- Job: one of two lengthwise beams of a spraying drone's frame; it joins arms, legs and tank.
- Datum: beam axis; x outboard, z up, y rearward from the craft's origin.
- Decks lie at z ±20. M4 screws at x ±14, y -206, -166, 231, 255; 4 mm pins at x ±14, y -186, 243.
- Cross members on the inboard face, 20 mm from the axis: M4 screws from outboard at z ±12.5, y -173, 132.1, 225.9.
- Leg sockets below: two M5 each, at x 0, y -140 ±8 and 200 ±8, driven from above.
- Tank keeper below: M4 at x 14, y -51 and -25.
- Outboard face, z -6: battery socket, M4 at y 153, 203; covers, M3 at y -196, 250.
- A 16.4 mm cable bundle runs inside, tied to the inboard wall near both ends.
- Load: up to 131 N m of vertical bending.
- Spray and fertiliser; 2,400 a year.

Many screws enter this beam from three sides while a cable runs through it, so it is a hollow section with metal only where threads need it. I extrude it in 6061-T6, saw it to 477 mm, then drill and tap it in a jig and anodise it.

The outside is 40 x 40 mm, to fill the space between the decks. Walls are 2 mm. The four corner lands are 4.5 mm thick and give an M4 screw about six threads. A rib in the outboard wall, also 4.5 mm, takes the socket's and covers' screws.

The floor between the lands is 3 mm, because the leg screws' heads pull on it. Above each one a 10 mm hole lets the screw and driver in.

Bending is mild: even at y -186, where the holes for pins and ties leave the least section, 131 N m over about 3,670 mm³ is 36 MPa. The cable ties pass through 4.5 mm holes in the inboard wall.

CAD program (FreeCAD, mm):

```python
"""Left rail. Its outboard face is toward -x here, so the brief's x has the opposite sign; y and z agree."""

import FreeCAD as App
import Part
from FreeCAD import Vector
from math import sqrt

X, Y, Z = Vector(1, 0, 0), Vector(0, 1, 0), Vector(0, 0, 1)
SIDES = (-1, 1)
CLEAR = {3: 3.4, 4: 4.5, 5: 5.5}
DOWEL_D = 4
AXIS_Z = 508
BEAM, BEAM_WALL, BEAM_R = 40, 2, 1  # extruded section: width, wall and corner radius
LAND, LAND_FROM, RAIL_FLOOR = 4.5, 8.8, 3  # thick corners take the M4 threads
RIB_Z, RIB_W, RIB = 502, 6.5, 4.5  # screw rib in a rail's outer wall
RAIL_FRONT = -215
RAIL_REAR = 262
SCREW_ROW = 14  # screw rows each side of a beam's middle
RAIL_TIES, TIE_HOLE, TIE_ROWS, DRIVER_HOLE = {"rear": 249, "front": -186}, 4.5, (-11, 5, 13), 10  # holes for cable ties and for the leg screws
RAIL_SCREWS = {"front": (-206, -166), "rear": (231, 255)}
SHEET = 1.9
BULKHEAD_Y = -158
BULKHEAD_SCREW = (15, 12.5)
BATTERY = (180, 110, 270)
BATTERY_Y = 179
BATTERY_PLAY = 1
BAY_Y = BATTERY[1] / 2 + BATTERY_PLAY
POST_WALL = 4
SOCKET_Y = 178
SOCKET_Z = RIB_Z
SOCKET_SCREW = 25
LEG_Y = {"front": -140, "rear": 200}
LEG_SCREW = 8
COVER_SIDE_SCREW = {"front": (-196, RIB_Z), "rear": (250, RIB_Z)}
TANK_MID = -38
KEEPER_SCREW = 13
ENDS = ("front", "rear")


def drill(shape, holes):
    """Cut holes, each given as (at, along, d, depth)."""
    return shape.cut([Part.makeCylinder(d / 2, depth, Vector(*at), along) for at, along, d, depth in holes])


def outline(corners, r):
    """A face at the rail's rear end through square corners (x, z), anticlockwise, rounded to radius r."""
    points, runs = [Vector(x, RAIL_REAR, z) for x, z in corners], []
    for k, at in enumerate(points):
        a = (at - points[k - 1]).normalize()
        b = (points[(k + 1) % len(points)] - at).normalize()
        runs.append((at - a * r, at + (b - a).normalize() * (r * (sqrt(2) - 1)), at + b * r))
    edges = []
    for run, following in zip(runs, runs[1:] + runs[:1]):
        edges.append(Part.Arc(*run).toShape())
        edges.append(Part.LineSegment(run[-1], following[0]).toShape())
    return Part.Face(Part.Wire(edges))


def beam(side):
    """The beam. Side, -1 or 1, is the sign of x at the outboard wall, which has the rib."""
    r, wall, land, rib, mid = BEAM / 2, BEAM / 2 - BEAM_WALL, BEAM / 2 - LAND, BEAM / 2 - RIB, RIB_Z - AXIS_Z
    low = [(LAND_FROM, RAIL_FLOOR - BEAM / 2), (LAND_FROM, -land), (wall, -land)]
    high = [(wall, land), (LAND_FROM, land), (LAND_FROM, wall)]
    bump = [(wall, mid - RIB_W / 2), (rib, mid - RIB_W / 2), (rib, mid + RIB_W / 2), (wall, mid + RIB_W / 2)]
    outside = outline([(-r, -r), (r, -r), (r, r), (-r, r)], BEAM_R)
    inside = outline([(s * x, z) for s in SIDES for x, z in (low + bump * (s == side) + high)[::s]], BEAM_R / 2)
    length = Y * (RAIL_FRONT - RAIL_REAR)
    return outside.extrude(length).cut(inside.extrude(length))


BAY_WALL = BAY_Y + POST_WALL + SHEET
BULKHEADS = [(BULKHEAD_Y, -1), (BATTERY_Y - BAY_WALL, 1), (BATTERY_Y + BAY_WALL, -1)]


def rail_holes(side):
    r, (reach, row) = BEAM / 2, BULKHEAD_SCREW
    holes = [((s * SCREW_ROW, y, up * r), Z * -up, 4, LAND) for end in ENDS for y in RAIL_SCREWS[end] for s in SIDES for up in SIDES]
    holes += [((t * r, y + way * reach, s * row), X * -t, CLEAR[4], BEAM_WALL) for y, way in BULKHEADS for s in SIDES for t in SIDES]
    holes += [((0, y + s * LEG_SCREW, up * r), Z * -up, d, RAIL_FLOOR) for y in LEG_Y.values() for s in SIDES for up, d in ((-1, CLEAR[5]), (1, DRIVER_HOLE))]
    holes += [((side * r, y, z - AXIS_Z), X * -side, 3, RIB) for y, z in COVER_SIDE_SCREW.values()]
    holes += [((-side * r, y, z), X * side, TIE_HOLE, BEAM_WALL) for y in RAIL_TIES.values() for z in TIE_ROWS]
    holes += [((s * SCREW_ROW, sum(RAIL_SCREWS[end]) / 2, up * r), Z * -up, DOWEL_D, LAND) for end in ENDS for s in SIDES for up in SIDES]
    holes += [((side * SCREW_ROW, TANK_MID + s * KEEPER_SCREW, -r), Z, 4, LAND) for s in SIDES]
    return holes + [((-r, SOCKET_Y + s * SOCKET_SCREW, SOCKET_Z - AXIS_Z), X, 4, RIB) for s in SIDES if side < 0]


side = -1

result = drill(beam(side), rail_holes(side))
Part.show(result)
```
